A charger's cabinet hangs in front of a hollow column. Its cable gland reaches into the column through a notch, which must be closed against rain. The gland's axis is the datum.

- The notch is 56 mm wide in a 2 mm wall, with a round lower end about the axis. It is open at the column's top, 45 mm above.
- The gland's dome is 39.5 mm in diameter and cylindrical from 1.5 mm in front of the wall to 3.5 mm behind the wall's front face.
- The cabinet may hang 1 mm off to either side.
- A foam pad presses on the column's top edge and must find a level surface across the notch.
- A cap's skirt hangs 4.5 mm in front of the wall.
- The part is fitted after the cabinet is hung, from inside the column, over a 26 mm cable whose end is still free.
- -25 to 50 °C, outdoors, IP54; 2,000 a year.

The gap between a round dome and an open notch calls for a soft moulded piece. EPDM stands weather, and its lips can be stripped out of a simple two-part mould.

A groove takes the 2 mm wall between two lips, each 1.5 mm thick and lapping the wall by 4 mm. The groove's floor is 0.7 mm larger than the notch all round, so it is squeezed. The bore is 38.1 mm, 1.4 mm under the dome. It bears over 3.5 mm, just the cylindrical length behind the wall's front face.

Between bore and rim I leave only a web, 2.5 mm thick and about 4.7 mm wide at the sides. It gives on the side where a cabinet that hangs 1 mm off closes the gap, but it can't push outward on the other. There the gap from dome to notch grows from 8.25 to 9.25 mm. With a squeeze of 0.4 mm both at the groove's floor and round the bore, the free rubber would be only 9.05 mm wide and leave 0.2 mm open. With 0.7 mm at each it is 9.65 mm wide, and 0.4 mm of squeeze remains on that side.

The ring is closed, as the cable's free end can be threaded through it. Its top is flat and level with the column's edge, where the foam pad lands on it.

The part in CadQuery (millimetres):

```python
"""Notch grommet. Shuts the notch round the input gland: its lips take the column's wall between them, its bore grips the gland's dome, and the cap's gasket lies on its top"""

import cadquery as cq

COLUMN_T = 2
COLUMN_TOP = 1290
NOTCH_W, NOTCH_LIP, NOTCH_WEB, NOTCH_BITE = 56, (4, 1.5), 2.5, 0.7  # notch for the input gland; its grommet's lips, web and squeeze
CAB_Z = 650
INLET_Z = 595
INLET_FLATS = 45
GLAND_DOME = 5.5


def across(at):
    """The workplane square to Y. Its coordinates are x, z."""
    return cq.Workplane("XZ", origin=(0, at, 0))


NOTCH_H = COLUMN_TOP - CAB_Z - INLET_Z


def notch_form(by, span):
    """The notch, wider all round by so much, from span[0] to span[1] along Y; the origin is the gland's axis."""
    r = NOTCH_W / 2 + by
    return (
        across(span[0])
        .moveTo(r, NOTCH_H)
        .lineTo(r, 0)
        .threePointArc((0, -r), (-r, 0))
        .lineTo(-r, NOTCH_H)
        .close()
        .extrude(span[0] - span[1])
    )


lap, lip = NOTCH_LIP
bore, span = INLET_FLATS - GLAND_DOME - 2 * NOTCH_BITE, (-lip, COLUMN_T + lip)

grommet = (
    notch_form(lap, (span[0], 0))
    .union(notch_form(NOTCH_BITE, (0, COLUMN_T)))
    .union(notch_form(lap, (COLUMN_T, span[1])))
)
for pocket in ((span[0], 0), (NOTCH_WEB, span[1])):
    grommet = grommet.cut(notch_form(NOTCH_BITE - NOTCH_WEB, pocket))
grommet = grommet.union(across(0).circle(bore / 2 + NOTCH_WEB).extrude(-span[1]))
grommet = grommet.cut(across(span[0]).circle(bore / 2).extrude(span[0] - span[1]))

result = grommet
```
